At the shoulder of a welding robot, the lower arm has an open pocket with drain plugs for the gearbox grease. It collects spatter and needs a cover.

Positions are x and z from the shoulder's axis, on the arm's outer face:
- The pocket is 250 across, round the axis. A hole for the zeroing pin at (−137, 79) must be covered too.
- So must two smaller pockets above it. Both reach up to z = 134, one from x = −181 to −122, the other from 122 to 150.
- M6 threads: (−206, 122), (−146, −30), (14, −149), (130, −72).
- Two grease bosses, 26 across and 6 high, at (−106, 86) and (31, −117), must stay within reach with the cover on.
- Walls of the arm leave the face clear from x = −237 to 161.
- It carries no load but knocks.
- The shop's tumbler takes pieces up to 300 long.
- 600 a year.

The pockets, the pin's hole and four scattered screws ask for a free outline. A laser cuts that as cheaply as a rectangle, so the cover is flat mild steel, 3 mm thick.

Its lower part follows the round shoulder in wide curves. At the top it runs out to one side, to take in the screw at x = −206. It stays inside the walls, with its top edge at z = 140, 6 mm above the small pockets.

Two holes of 30 let the grease bosses through with 2 mm all round. The bosses stand 3 mm proud of the sheet, so the plugs are greased without taking the cover off. Only draining and zeroing need that. The four screw holes are 6.6.

At nearly 400 mm it is too long for the tumbler. A router chamfers the outline by 0.4 on both faces, so the powder coat holds on the edge.

The model, in CadQuery:

```python
"""Shoulder cover. Its back lies on z = 0, against the arm; y is the brief's z."""

import math
import cadquery as cq

EDGE = 0.4  # chamfer of the cut edges of pieces that are too large to tumble
CLEARANCE = {3: 3.4, 4: 4.5, 5: 5.5, 6: 6.6, 8: 9, 10: 11, 12: 13.5, 16: 17.5}
SHEET = 3


def outline(corners):
    """A closed outline from corners (x, y, radius)."""
    path = cq.Workplane("XY")
    for k, corner in enumerate(corners):
        before, here, after = (
            cq.Vector(*c[:2]) for c in (corners[k - 1], corner, corners[(k + 1) % len(corners)])
        )
        radius = corner[2]
        a, b = (before - here).normalized(), (after - here).normalized()
        half = a.getAngle(b) / 2
        run = radius / math.tan(half)
        start, end = here + a * run, here + b * run
        middle = here + (a + b).normalized() * (radius * (1 / math.sin(half) - 1))
        path = path.lineTo(start.x, start.y) if k else path.moveTo(start.x, start.y)
        path = path.threePointArc((middle.x, middle.y), (end.x, end.y))
    return path.close()


COVER = [(-252, 140, 10), (-184, 78, 50), (-163, -5, 200), (-146, -92, 130), (0, -184, 150), (146, -92, 130), (160, 140, 14)]
COVER_SCREWS = [(-206, 122), (-146, -30), (14, -149), (130, -72)]
COVER_PLUGS = [(-106, 86), (31, -117)]
PLUG_BOSS = (26, 6)  # stands through the cover: across, high
holes = [(COVER_SCREWS, CLEARANCE[6]), (COVER_PLUGS, PLUG_BOSS[0] + 4)]

piece = outline(COVER).extrude(SHEET).faces("|Z").edges().chamfer(EDGE)
for spots, across in holes:
    piece = piece.cut(cq.Workplane("XY").pushPoints(spots).circle(across / 2).extrude(SHEET))

result = piece
```
